Rain must not reach the power terminals of a cargo drone, live at 58.8 V. They sit in an open tray, and this part closes it. The tray's rim measures 270 × 148 mm with 10 mm corner radii and a 2.2 mm wall; take it as height zero, x across and y down. Posts level with the rim, at (±124, ±64) mm, accept 3.5 mm thread-forming screws 13 mm long. The terminals rise 5 mm above the rim and need at least 10 mm more for cable lugs; a connector 64 mm wide rises 10 mm at the middle of the top edge. Half of each cable grommet stands above the rim: 21 mm ones at both ends at y = ±44, and a 9 mm one at y = 6 on the drone's right, which is your left as you face the open tray. A dealer removes it to change an arm.

The cover is a 20 mm deep shell with 2.2 mm walls, which leaves almost 13 mm above the terminals for lugs and bending cables. I mould it in flame-retardant glass-filled nylon, since a loose lug could overheat or touch it.

Its rim matches the tray's. Half-round notches close on the grommets and a wider one fits over the connector, so the cables are trapped without being threaded through. A bead of silicone seals the rim and the gap round the connector; a dealer cuts it to open the box. The screw holes lie inside that bead and are open to rain, so each screw also goes in with silicone under its head.

The screws are only 13 mm long, while the shell is 20 mm deep. Each screw therefore sits at the bottom of a well that reaches down to the rim. Its 2 mm seat presses straight on the tray's post, so tightening does not bow the roof. Walls and wells have 1° of draft, and all openings lie at the parting, so the mould needs no slides.

CAD program (build123d, mm):

```python
"""Socket cover. The roof's outer face is at z = 0 and the rim at z = 20; y points down and x to the drone's left, so the 9 mm notch is at -x."""

import math
from build123d import *

DRAFT = 1.5
DEEP_DRAFT = 1
COVER_WALL = 2
CLEAR = {3: 3.4, 4: 4.5, 5: 5.5, 6: 6.6}  # ISO 273 medium holes
SOCKET = (270, 148, 20)
SOCKET_WALL = 2.2
LID_SCREWS = [(x, y) for x in (-124, 124) for y in (-64, 64)]
TERMINAL_Y = 44
BLADE_PLUG = (64, 20)  # width and depth of the battery connector
TRUNK_PLUG_Y = 6


def tan(a):
    return math.tan(math.radians(a))


SIDES = (1, -1)
FLIP = Rot(X=180)
ACROSS = Rot(X=90)  # a sketch in XZ


def disc(d, *spots):
    with BuildSketch() as s:
        with Locations(*(spots or [(0, 0)])):
            Circle(d / 2)
    return s.sketch


def plate(w, h, r=0, *spots):
    with BuildSketch() as s:
        with Locations(*(spots or [(0, 0)])):
            RectangleRounded(w, h, r) if r else Rectangle(w, h)
    return s.sketch


def outline(points, r=0):
    points = [tuple(p)[:2] for p in points]
    clockwise = sum((b[0] - a[0]) * (b[1] + a[1]) for a, b in zip(points, points[1:] + points[:1])) > 0
    with BuildSketch() as s:
        Polygon(*(points[::-1] if clockwise else points), align=None)
        if r:
            fillet(s.vertices(), r)
    return s.sketch


def tapered(sketch, z0, z1, angle=DRAFT):
    """The sketch drawn from height z0 to z1, narrowing by the draft angle."""
    base = Plane.XY if z1 > z0 else -Plane.XY
    with BuildPart() as f:
        extrude(sketch, abs(z1 - z0), dir=base.z_dir)
    solids = [s.draft(s.faces().filter_by(Plane.XY, reverse=True), base, angle) if angle else s for s in f.solids()]
    return Pos(0, 0, z0) * Part(solids)


def turned(*profile):
    """A profile of (radius, height) revolved about Z."""
    with BuildPart() as f:
        revolve(Plane.XZ * outline(profile), Axis.Z)
    return f.part


def wells(spots, floor, top, skin, on=Pos(), d=9.5, hole=CLEAR[4]):
    """Sunk screw seats in a cover, clipped by its skin."""
    flare = (top - floor) * tan(DEEP_DRAFT)
    for x, y in spots:
        add(on * Pos(x, y, 0) * turned((0, floor), (d / 2 + 1.6, floor), (d / 2 + 1.6 + flare, top), (0, top)) & skin)
        seat = floor + COVER_WALL
        add(on * Pos(x, y, 0) * turned((0, floor), (hole / 2, floor), (hole / 2, seat), (d / 2, seat), (d / 2 + flare, top), (0, top)), mode=Mode.SUBTRACT)


GROMMET_D = 21
TRUNK_NOTCH = 9


def socket_body(wall=0):
    return tapered(plate(SOCKET[0] - 2 * wall, SOCKET[1] - 2 * wall, 10 - wall), SOCKET[2], wall, DEEP_DRAFT)


def socket_notches(side):
    """Half of each cable hole, and of the blade connector's opening."""
    w, h, rim = SOCKET
    x, z = BLADE_PLUG[0] / 2 + 0.3, rim - BLADE_PLUG[1] / 2 - 0.3
    holes = [(s, GROMMET_D, t * TERMINAL_Y) for s in SIDES for t in SIDES] + [(side, TRUNK_NOTCH, TRUNK_PLUG_Y)]
    return [*[Plane.YZ * tapered(disc(d, (y, rim)), s * (w / 2 - 5), s * (w / 2 + 1), 0) for s, d, y in holes],
            ACROSS * tapered(outline([(-x, z), (x, z), (x + 0.5, rim), (-x - 0.5, rim)]), h / 2 - 5, h / 2 + 1, 0)]


def socket_shell(side):
    add(socket_body())
    add([socket_body(SOCKET_WALL), *socket_notches(side)], mode=Mode.SUBTRACT)


rim = SOCKET[2]
with BuildPart() as p:
    socket_shell(-1)
    wells(LID_SCREWS, 0, rim + 1, socket_body(SOCKET_WALL / 2), Pos(0, 0, rim) * FLIP, 7.6, 3.9)

result = p.part
```
